The fingers pull this handle to close and lock a welding clamp. It is one lever of a toggle and also houses the release lever.

From the jaw pivot as datum, y toward the jaws and x toward the fixed handle:

- (0, 0): 5 mm rivet through the jaw plate, 6 mm thick.
- (9.2, -21): 5 mm rivet through the toggle link, 6 mm thick.
- (7, -70.5): 3 mm pin for the release lever, which is 8.4 mm wide there. Its flat back must rest on this part at x = 3.4, y = -53. Its tail, 12 mm wide, ends at y = -122 and needs about 12 mm of travel toward this handle.

The rivets have 4 mm tenons and the pin a 2.4 mm tenon, all at the same side. Each rivet carries 2,800 N; the hand adds up to 200 N near y = -100. Keep the back within x = -12 along the grip. Gloves, damp and dust; 50,000 a year.

A channel gives two walls for every pivot and a hollow for the lever, with a smooth back for the fingers. I press it from 2.5 mm 16MnCr5 and case-harden it for wear at the holes.

It is 14 mm wide over the grip. Its 9 mm inside width leaves the lever 0.3 mm a side. Toward the jaws it narrows until the walls are 6.35 mm apart, so the 6 mm plates run with 0.35 mm of play. The ears at the jaw pivot are coined to 2 mm. There a 4 mm tenon bears at 1,400 / (4 × 2) = 175 MPa.

The back bows inward so that its floor meets the release lever at x = 3.4 and supports it as a stop. Near the tail the walls drop to 3 or 4 mm overall height, which gives the lever's tail its travel; being wider than the channel, the tail lands on their edges.

Holes are drilled after pressing, so each pair is in line: full size in one wall, tenon size in the other.

The part in FreeCAD (millimetres):

```python
"""Moving handle."""

import math

import FreeCAD as App
import Part
from FreeCAD import Vector

B = Vector(-31.5, 133.5, 0)  # moving handle on the jaw plate; the part's origin
C = Vector(-22.3, 112.5, 0)  # link in the moving handle
E = Vector(-24.5, 63, 0)  # release lever in the moving handle
GAP = 6.35  # between the walls at B and C
RIVET_D = 5
RIVET_TENON = 4
PIN_D = 3
PIN_TENON = 2.4
PLAY = 0.1
MOVING_T, EAR_T = 2.5, 2  # the ears are coined thinner from outside
MOVING_BACK = [(-3, -131), (-5.9, -107), (-5.5, -91), (-0.4, -68), (0.9, -53), (-0.5, -31), (-4.6, -10), (-9, 10)]
HANDLE, KNEE, EAR = 7, GAP / 2 + MOVING_T, GAP / 2 + EAR_T
MOVING_ROWS = [  # distance along the back, half width, corner radius, how far the back is set back
    [(along, HANDLE, 6.4, 0) for along in range(0, 71, 7)],
    [(70, HANDLE, 6.4, 0), (79, 6.85, 6.2, 0), (88, 6.4, 5.7, 0), (97, 5.85, 5.3, 0), (106, KNEE, 5, 0)],
    [(106, KNEE, 5, 0), (114, KNEE, 4.7, 0), (122.5, KNEE, 4.5, 0)],
    [(122.5, KNEE, 4.5, 0), (124.5, EAR, 4.5, 4)],
    [(124.5, EAR, 4.5, 4), (143, EAR, 4.5, 4)],
]
MOVING_END, TAIL_L, TAIL_W = -123, 14, 15
MOVING_HOLES = [*((p - B, RIVET_D + PLAY, RIVET_TENON + PLAY) for p in (B, C)), (E - B, PIN_D + PLAY, PIN_TENON + PLAY)]
MOVING_RIM = [(-15, MOVING_END - 1, 0), (-1.3, MOVING_END - 1, 0), (-2.4, -104, 60), (-1.3, -89, 25), (10.7, -74, 16),
              (11.7, -52, 100), (15, -24, 30), (3.9, 7.8, 5.6), (-7.8, 4.8, 5.4), (-4, -8, 2), (-0.8, -9.5, 0.6), (-15, -13, 0)]


def outline(corners):
    """A face from corners (x, y, radius)."""
    points = [Vector(x, y, 0) for x, y, _ in corners]
    bends = []  # start, middle and end of each corner
    for i, (_, _, r) in enumerate(corners):
        point = points[i]
        back = (points[i - 1] - point).normalize()
        ahead = (points(i + 1) if callable(points) else points[(i + 1) % len(points)]) - point
        ahead.normalize()
        half = back.getAngle(ahead) / 2
        reach = r / math.tan(half)
        inward = (back + ahead).normalize()
        bends.append((point + back * reach, point + inward * (r / math.sin(half) - r), point + ahead * reach))
    edges = []
    for i, (start, middle, end) in enumerate(bends):
        if corners[i][2]:
            edges.append(Part.Arc(start, middle, end).toShape())
        edges.append(Part.LineSegment(end, bends[(i + 1) % len(bends)][0]).toShape())
    return Part.Face(Part.Wire(edges))


def across(line, along):
    """The point at a distance along a line of the side view, and the direction to its right."""
    share = line.Curve.parameterAtDistance(along, line.FirstParameter)
    way = line.tangentAt(share)
    return line.valueAt(share), Vector(way.y, -way.x, 0)


def channel(back, runs, depth, inset, least=0):
    """The form of a pressed channel that opens to the right of its back; inset by the wall, its inside, of a least half width."""
    curve = Part.BSplineCurve()
    curve.interpolate([Vector(x, y, 0) for x, y in back])
    line = curve.toShape()
    lofts = []
    for run in runs:
        sections = []
        for along, half, corner, behind in run:
            left, right = inset - behind, inset + depth
            w, r = max(half - inset, least), corner - inset
            m = r * (1 - math.sqrt(0.5))  # middle of the corner arc, from both sides
            origin, side = across(line, along)
            a, b, c, d, e, f, g, h = [
                origin + side * x + Vector(0, 0, z)
                for x, z in [
                    (right, -w),
                    (left + r, -w),
                    (left + m, m - w),
                    (left, r - w),
                    (left, w - r),
                    (left + m, w - m),
                    (left + r, w),
                    (right, w),
                ]
            ]
            section = [
                Part.LineSegment(a, b),
                Part.Arc(b, c, d),
                Part.LineSegment(d, e),
                Part.Arc(e, f, g),
                Part.LineSegment(g, h),
                Part.LineSegment(h, a),
            ]
            sections.append(Part.Wire([piece.toShape() for piece in section]))
        lofts.append(Part.makeLoft(sections, True, False, False, 8))
    return lofts[0].multiFuse(lofts[1:])


def moving_form(inset):
    return channel(MOVING_BACK, MOVING_ROWS, 25, inset, GAP / 2)


outside = moving_form(0)
inside = moving_form(MOVING_T)

middle = Vector(-30, MOVING_END + TAIL_L, 0)
ellipse = Part.Ellipse(middle + Vector(0, -TAIL_L, 0), middle + Vector(0, 0, TAIL_W / 2), middle)
tail_end = Part.ArcOfEllipse(ellipse, -math.pi / 2, math.pi / 2).toShape()
tail_sides = Part.makePolygon([
    middle + Vector(0, 0, TAIL_W / 2),
    middle + Vector(0, 200, TAIL_W / 2),
    middle + Vector(0, 200, -TAIL_W / 2),
    middle + Vector(0, 0, -TAIL_W / 2),
])
tail = Part.Face(Part.Wire([tail_end, *tail_sides.Edges])).extrude(Vector(60, 0, 0))
rim = outline(MOVING_RIM).translated(Vector(0, 0, -20)).extrude(Vector(0, 0, 40))

shell = outside.common(tail).common(rim).cut(inside)
for place, near, far in MOVING_HOLES:
    shell = shell.cut(Part.makeCylinder(near / 2, 20, place))
    shell = shell.cut(Part.makeCylinder(far / 2, 20, place, Vector(0, 0, -1)))

result = shell.removeSplitter()
Part.show(result)
```
